This part hangs a mower's blade carrier on the engine's vertical crankshaft. Heights count upward from the carrier's underside. The carrier is an 8 mm plate with a 48.3 mm bore. The crankshaft, 28.58 mm in diameter with a 6.35 mm square key, ends at 68 mm; the key stands 2.75 mm proud of it. A belt pulley on the same shaft has its lower face at 139.5 mm and must be pressed upward. A 7/16 inch centre bolt pulls with up to 47 kN on a 46 mm washer under the part. The part passes through a 62 mm hole in a cover. Torque is 42 N m at 2,300 rpm. Should one of the two blades be lost, the other pulls sideways with 8 kN, 12 mm below the carrier. 300 a year.

The lost blade sets the diameter, as torque is small. At the end of the crankshaft 8 kN acts on an 80 mm lever, 640 N m. With 54 mm outside and a 30 mm bore the section has 14,000 mm³ and sees 46 MPa, and the cover's hole keeps 4 mm clear all round.

It is turned from S235, because the carrier is welded on. The lowest 8 mm step down to 48 mm, which centres the carrier against a square shoulder.

At 139.5 mm long it fills the space from carrier to pulley, so one centre bolt clamps everything. The washer bears on about 900 mm² of its end, some 52 MPa.

Only the top 75 mm is bored to 28.58 mm, a little more than the shaft fills. Below that the bore opens to 30 mm, so less length needs a fine finish. The keyway is broached right through.

The model, in FreeCAD:

```python
"""Blade hub. Origin at its lower end; the bore and keyway take the 1 1/8 inch crankshaft."""

import FreeCAD as App
import Part
from FreeCAD import Vector

LEAD_IN = 0.5
RAIL_Z = 435
LOWER_ARM = (-160, -130)
HANGER_Z = RAIL_Z + LOWER_ARM[1]
HANGER_H = 40
BRIDGE_TOP = HANGER_Z - HANGER_H / 2
CRANKSHAFT_D = 28.58
ENGINE_KEY = (6.35, 6.35, 90)
BELT_Z = BRIDGE_TOP - 26
PULLEY_W = 24
BLADE_Z = 89
BLADE_T = 6
BLADE_DROP = 12
CARRIER_T, BLADE_PLAY, BLADE_HUB_D, BLADE_HUB_STEP = 8, 0.5, 54, 48
PIN_SHOULDER = (26, BLADE_T + BLADE_PLAY)
CARRIER_Z = BLADE_Z + BLADE_DROP + PIN_SHOULDER[1]
BLADE_HUB_L, BLADE_HUB_SEAT, BLADE_HUB_RELIEF = BELT_Z - PULLEY_W / 2 - CARRIER_Z, 75, 30
ENGINE_KEYWAY = CRANKSHAFT_D / 2 + 3


def rims(part, *heights):
    """The round edges of a turned piece at these heights."""
    return [e for e in part.Edges if isinstance(e.Curve, Part.Circle) and any(abs(e.Curve.Center.z - z) < 1e-3 for z in heights)]


hub = Part.makeCylinder(BLADE_HUB_STEP / 2, BLADE_HUB_L)
hub = hub.fuse(Part.makeCylinder(BLADE_HUB_D / 2, BLADE_HUB_L - CARRIER_T, Vector(0, 0, CARRIER_T))).removeSplitter()
hub = hub.cut(Part.makeCylinder(CRANKSHAFT_D / 2, BLADE_HUB_L))
hub = hub.cut(Part.makeCylinder(BLADE_HUB_RELIEF / 2, BLADE_HUB_L - BLADE_HUB_SEAT)).removeSplitter()
hub = hub.makeChamfer(LEAD_IN, rims(hub, 0, BLADE_HUB_L))
hub = hub.cut(Part.makeBox(ENGINE_KEYWAY, ENGINE_KEY[0], BLADE_HUB_L, Vector(0, -ENGINE_KEY[0] / 2, 0)))

result = hub
Part.show(result)
```
